The welded frame of an engine-block gripper needs an upper member along each side. It starts at the frame's 18 mm base plate and runs under the whole of an 8 mm deck, 360 mm long, that carries valves and a terminal box. Heights count from the tool flange's axis: the deck's underside is at 202 mm, and the upper edge of a 4 mm web that ties this member to the lower one is at 152 mm. A block of 100 kg lifted at twice gravity puts about 3 kN along each member. The frame works in coolant mist. Two go into each gripper, 2,000 a year.

Between web and deck there are exactly 50 mm, a standard size of square box section. So I saw the member from 50 × 50 × 4 mm tube in S235, 360 mm long and square at both ends. It needs no other work before welding.

Its section is about 695 mm², so 3 kN makes only 4 N/mm². The load would allow a much thinner wall. I keep 4 mm because it matches the web, and takes a fillet weld to the thick base plate without burning through.

A flat bar on edge would also carry the force, but the deck would then rest on a narrow strip, and the frame would twist more easily. The closed section gives the deck a broad flat seat and resists torsion. It is painted together with the finished frame. But that paint doesn't reach the inside, and through an open front end coolant mist would get in and rust the bare wall. So once the painted frame is dry inside, that end of each member gets a plastic plug for 50 × 50 × 4 mm tube, set in sealant. At the other end the weld to the base plate closes the tube, except along the top, where the deck is in its way; there I have the joint between deck and plate filled with the same sealant.

CAD program (CadQuery, mm):

```python
"""Top beam. z = 0 is its end at the base plate, and y is up; the section is centred on the z axis, which lies 177 mm above the tool flange's axis."""

import cadquery as cq

BEAM_L = 360
BEAM_W = 50
BEAM_WALL = 4
TOP_BEAM = (152, 202)

height = TOP_BEAM[1] - TOP_BEAM[0]

beam = cq.Workplane("XY").rect(BEAM_W, height).extrude(BEAM_L).edges("|Z").fillet(2 * BEAM_WALL)
bore = (
    cq.Workplane("XY")
    .rect(BEAM_W - 2 * BEAM_WALL, height - 2 * BEAM_WALL)
    .extrude(BEAM_L)
    .edges("|Z")
    .fillet(BEAM_WALL)
)

result = beam.cut(bore)  # a bought plug closes the front end after painting
```
